- Holds a servo on a robot's shoulder casting, seats its air-purged cover, and keeps gear grease out of that cover.
- Datum: motor axis and casting face; z outward.
- Casting: 180 mm pilot bore; eight M8 threads at radius 106, 11.25° either side of each main axis.
- Motor: 114.3 mm spigot, 180 mm square flange 18 mm thick, four M12 × 35 screws on a 200 mm circle at 45°. 33 kg; 126 N m peak.
- Cover: 2 mm sheet that may stray 0.5 mm. Its outside runs round R126 at (0, 0) and R10 at (−126, −120) and (89, −120). It stops at z 3 and has self-sealing M5 × 10 screws, with an FKM ring under each head, at z 16.5, on rays at 90, 56, 22, −22, −46, −68, −90, −116, −147, 202, 158 and 124°.
- The input gear passes through the middle.
- Zone 1, IP65.
- 120 a year.

One piece must centre the motor on the casting and seal two rooms, so it is milled from 6061-T6 on both sides.

A 179.9 mm spigot, 8 mm long, enters the casting's pilot; an O-ring in its rim holds the grease. The 114.3 mm bore centres the motor, and a second O-ring lies in a face groove under the motor's flange. The M8 and M12 holes run through to the casting, outside both O-rings, so the plate is bedded on anaerobic flange sealant, which closes them against the purge air.

The edge sets the 22 mm thickness. A 3 mm lip stops the cover, a 6 mm groove follows for a sponge wedge seal, and then come the twelve M5 threads. No screw hole passes over the seal as the cover slides on. The holes end up on the purged side of it, so each screw seals its own. The plug is 0.5 mm smaller all round than the cover's inside, and a 1 mm lead-in guides the sheet.

The M12 screws get 35 − 18 = 17 mm of thread, 1.4 diameters, which suits aluminium. The M8 heads are sunk into 15 mm counterbores, just outside the motor's square flange.

CAD program (CadQuery, mm):

```python
"""Shoulder plate."""

import math
import cadquery as cq


def polar(radius, angle, centre=(0, 0)):
    return centre[0] + radius * math.cos(math.radians(angle)), centre[1] + radius * math.sin(math.radians(angle))


def circle(pcd, count, start=0, centre=(0, 0)):
    return [polar(pcd / 2, start + 360 * k / count, centre) for k in range(count)]


LEAD_IN = 0.8
CORD, GROOVE_WIDTH, GROOVE_DEPTH, FACE_GROOVE = 3, 4, 2.5, 2.3      # O-rings: squeezed 17% in a bore, 23% on a face
SERVO_SPIGOT, SERVO_PCD, SERVO_BOLT = 114.3, 200, 12
SHOULDER_PILOT = 180
PLATE_POINTS = [polar(106, 90 * k + side * 11.25) for k in range(4) for side in (-1, 1)]
SCREW_CLEAR, SCREW_SINK, SCREW_SINK_DEPTH = 9, 15, 9                # M8
TAP, TAP_DEPTH, TAP_DRILL, TAP_DRILL_DEPTH = 5, 10, 4.2, 12         # M5
SHEET = 2
PLATE = 22
PLATE_LIP = 3
PLATE_SPIGOT = 8
PLATE_PLAY = 0.5
SPIGOT_PLAY = 0.1
RIM_SCREW_Z = 16.5
GROOVE_Z = 5
GROOVE_INSET = 6
WEDGE_WIDTH = 6
PLUG_LEAD = 1
SHELL_CORNER = 10                            # room for the sponge wedge seal
SHELL_RADIUS = 126
LEFT_CORNER, RIGHT_CORNER = (-126, -120), (89, -120)


def wall_angle(corner, side):
    """The way out of the straight wall between a corner and the big round."""
    lean = math.acos((SHELL_RADIUS - SHELL_CORNER) / math.hypot(*corner))
    return math.degrees(math.atan2(corner[1], corner[0]) + side * lean)


RIGHT_WALL = wall_angle(RIGHT_CORNER, 1)
LEFT_WALL = wall_angle(LEFT_CORNER, -1) + 360

# angle of the ray from the motor's axis, way out of the wall that it meets, distance of that wall from the axis
SHOULDER_RIM = (
    [(a, a, SHELL_RADIUS) for a in (90, 56, 22, 158, 124)]
    + [(a, RIGHT_WALL, SHELL_RADIUS) for a in (-22, -46)]
    + [(a, -90, SHELL_CORNER - RIGHT_CORNER[1]) for a in (-68, -90, -116)]
    + [(a, LEFT_WALL, SHELL_RADIUS) for a in (-147, 202)]
)


def prism(low, high, inset=0):
    """The shell's outline, moved inwards by inset, from low to high."""
    small, big = SHELL_CORNER - inset, SHELL_RADIUS - inset
    return (
        cq.Workplane("XY", origin=(0, 0, low))
        .moveTo(*polar(small, LEFT_WALL, LEFT_CORNER))
        .threePointArc(polar(small, (LEFT_WALL + 270) / 2, LEFT_CORNER), polar(small, 270, LEFT_CORNER))
        .lineTo(*polar(small, -90, RIGHT_CORNER))
        .threePointArc(polar(small, (RIGHT_WALL - 90) / 2, RIGHT_CORNER), polar(small, RIGHT_WALL, RIGHT_CORNER))
        .lineTo(*polar(big, RIGHT_WALL))
        .threePointArc(polar(big, (RIGHT_WALL + LEFT_WALL) / 2), polar(big, LEFT_WALL))
        .close()
        .extrude(high - low)
    )


def tapped_hole(angle, wall, distance, over=1):
    """A tapped hole, square to the wall where the ray meets it."""
    reach = distance / math.cos(math.radians(angle - wall))
    x, y = polar(-SHEET + over, wall, polar(reach, angle))
    plane = cq.Plane(origin=(x, y, RIM_SCREW_Z), xDir=(0, 0, 1), normal=(*polar(1, wall), 0))
    thread = cq.Workplane(plane).circle(TAP / 2).extrude(-(TAP_DEPTH + over))
    drill = cq.Workplane(plane).circle(TAP_DRILL / 2).extrude(-(TAP_DRILL_DEPTH + over))
    return thread.union(drill)


# The part of the plate that goes into its housing, with its lead-in and the groove for its seal
plug = prism(PLATE_LIP, PLATE, SHEET + PLATE_PLAY).faces(">Z").chamfer(PLUG_LEAD)
seal_groove = prism(GROOVE_Z, GROOVE_Z + WEDGE_WIDTH).cut(
    prism(GROOVE_Z, GROOVE_Z + WEDGE_WIDTH, GROOVE_INSET)
)

# The spigot, with its O-ring groove
spigot = (
    cq.Workplane("XY")
    .circle((SHOULDER_PILOT - SPIGOT_PLAY) / 2)
    .extrude(-PLATE_SPIGOT)
    .faces("<Z")
    .chamfer(LEAD_IN)
)
spigot_groove = (
    cq.Workplane("XY", origin=(0, 0, (-PLATE_SPIGOT - GROOVE_WIDTH) / 2))
    .circle(SHOULDER_PILOT / 2)
    .circle(SHOULDER_PILOT / 2 - GROOVE_DEPTH)
    .extrude(GROOVE_WIDTH)
)

part = prism(0, PLATE_LIP).union(plug).cut(seal_groove).union(spigot).cut(spigot_groove)

# The O-ring under the motor's flange, the motor's bore and bolts, and the plate's screws
face_ring = round(SERVO_SPIGOT) + 6
part = (
    part.faces(">Z")
    .workplane(origin=(0, 0, PLATE))
    .circle((face_ring + CORD + GROOVE_WIDTH) / 2)
    .circle((face_ring + CORD - GROOVE_WIDTH) / 2)
    .cutBlind(-FACE_GROOVE)
    .pushPoints([(0, 0)])
    .cskHole(SERVO_SPIGOT, SERVO_SPIGOT + 2 * LEAD_IN, 90)
    .pushPoints(circle(SERVO_PCD, 4, 45))
    .hole(SERVO_BOLT)
    .pushPoints(PLATE_POINTS)
    .cboreHole(SCREW_CLEAR, SCREW_SINK, SCREW_SINK_DEPTH)
)

for angle, wall, distance in SHOULDER_RIM:
    part = part.cut(tapped_hole(angle, wall, distance))

result = part
```
